Lower hinge pin of a swinging load arm, fixed to a bracket on the lift carriage. Heights are from the bracket's underside.

- Bracket: 25 mm thick, bore 100 mm
- Bearing: 90 mm bore, 48 mm wide, lower face at height 40, sitting in the arm
- Load: 45 kN sideways at the bearing's middle. It turns with the arm, so it wanders round the bearing's inner ring
- No thrust: another bearing carries the weight
- Cables and an air hose, together 32 mm thick, rise through the hinge and twist by ±60°; no edge may chafe them
- Room: 81 mm to each side under the bracket; above, free up to height 170
- Goes in from below with the arm in place, and must come out again for a new bearing
- 120 a year

Because the lines pass through the hinge, the pin is a tube: C45, turned from hollow bar with a 56 mm bore, opened by a 4 mm chamfer at both ends. That leaves the 32 mm bundle room to twist.

The shank is 99.96 mm in the bracket and steps down at height 40 to the bearing's seat; the shoulder carries the inner ring. The load wanders round that ring and would make a loose one creep, so the seat is ground to 90.03 mm for a press fit. The bearing's middle lies 39 mm above the bracket: 45 kN × 39 mm over 88,500 mm³ is 20 MPa, so stiffness comes free.

A 140 mm flange, 10 mm thick, bolts up against the bracket with six M8 screws. Two threaded M8 holes between them take jacking screws that push the pin out of its press fit.

The part in build123d (millimetres):

```python
"""Pivot pin."""

import math
from build123d import *

LOWER_Z = 1372
PIN_D, PIN_BORE, PIN_FLANGE, PIN_FLANGE_T, PIN_CIRCLE = 100, 56, 140, 10, 120
LOW_BEARING = (90, 160, 48)
LOW_BEARING_Z = 1412
LOW_GRIP = 0.03
CLEAR = {3: 3.4, 4: 4.5, 5: 5.5, 6: 6.6, 8: 9, 10: 11, 12: 13.5, 16: 17.5}
UP = (Align.CENTER, Align.CENTER, Align.MIN)
FRONT = (1, 0, 0)
FAR = (0, 1, 0)
TOP = (0, 0, 1)
UNDER = (0, 0, -1)
CUT = Mode.SUBTRACT


def at(point, way=TOP, across=None):
    """A place whose z points along way."""
    return Location(Plane(origin=point, x_dir=across or (FAR if abs(way[0]) > 0.9 else FRONT), z_dir=way))


def circle_of(d, count, start=0, about=(0, 0)):
    return [(about[0] + d / 2 * math.cos(math.radians(start + 360 * k / count)), about[1] + d / 2 * math.sin(math.radians(start + 360 * k / count))) for k in range(count)]


def outline(points):
    turning = sum(a[0] * b[1] - a[1] * b[0] for a, b in zip(points, [*points[1:], points[0]]))
    Polygon(*(points if turning > 0 else points[::-1]), align=None)


def rod(points, way, d, length, mode=Mode.ADD):
    with Locations(*(at(p, way) for p in points)):
        Cylinder(d / 2, length, align=UP, mode=mode)


def drilled(points, way, d, depth):
    rod(points, way, d, depth, CUT)


def on(points, z):
    return [(x, y, z) for x, y in points]


def section(points):
    """Half a section, as radius and z, to be revolved."""
    with BuildSketch(Plane.XZ) as sketch:
        outline(points)
    return sketch.sketch


PIN_HOLES, PIN_JACKS = circle_of(PIN_CIRCLE, 6, 30), circle_of(PIN_CIRCLE, 2)  # screws in the two threads push the pin out
PIN_SHOULDER, PIN_R = LOW_BEARING_Z - LOWER_Z, (LOW_BEARING[0] + LOW_GRIP) / 2  # the load turns on the inner ring, so it is pressed on
PIN_L = PIN_SHOULDER + LOW_BEARING[2] + 2
PIN_SECTION = [(PIN_BORE / 2 + 4, -PIN_FLANGE_T), (PIN_FLANGE / 2 - 1, -PIN_FLANGE_T), (PIN_FLANGE / 2, 1 - PIN_FLANGE_T), (PIN_FLANGE / 2, 0), (PIN_D / 2 - 0.02, 0), (PIN_D / 2 - 0.02, PIN_SHOULDER - 1), (PIN_D / 2 - 1.02, PIN_SHOULDER),
               (PIN_R, PIN_SHOULDER), (PIN_R, PIN_L - 1), (PIN_R - 1, PIN_L), (PIN_BORE / 2 + 4, PIN_L), (PIN_BORE / 2, PIN_L - 4), (PIN_BORE / 2, 4 - PIN_FLANGE_T)]

with BuildPart() as pin:
    revolve(section(PIN_SECTION), Axis.Z)
    drilled(on(PIN_HOLES, 0), UNDER, CLEAR[8], PIN_FLANGE_T)
    drilled(on(PIN_JACKS, 0), UNDER, 8, PIN_FLANGE_T)

result = pin.part
```
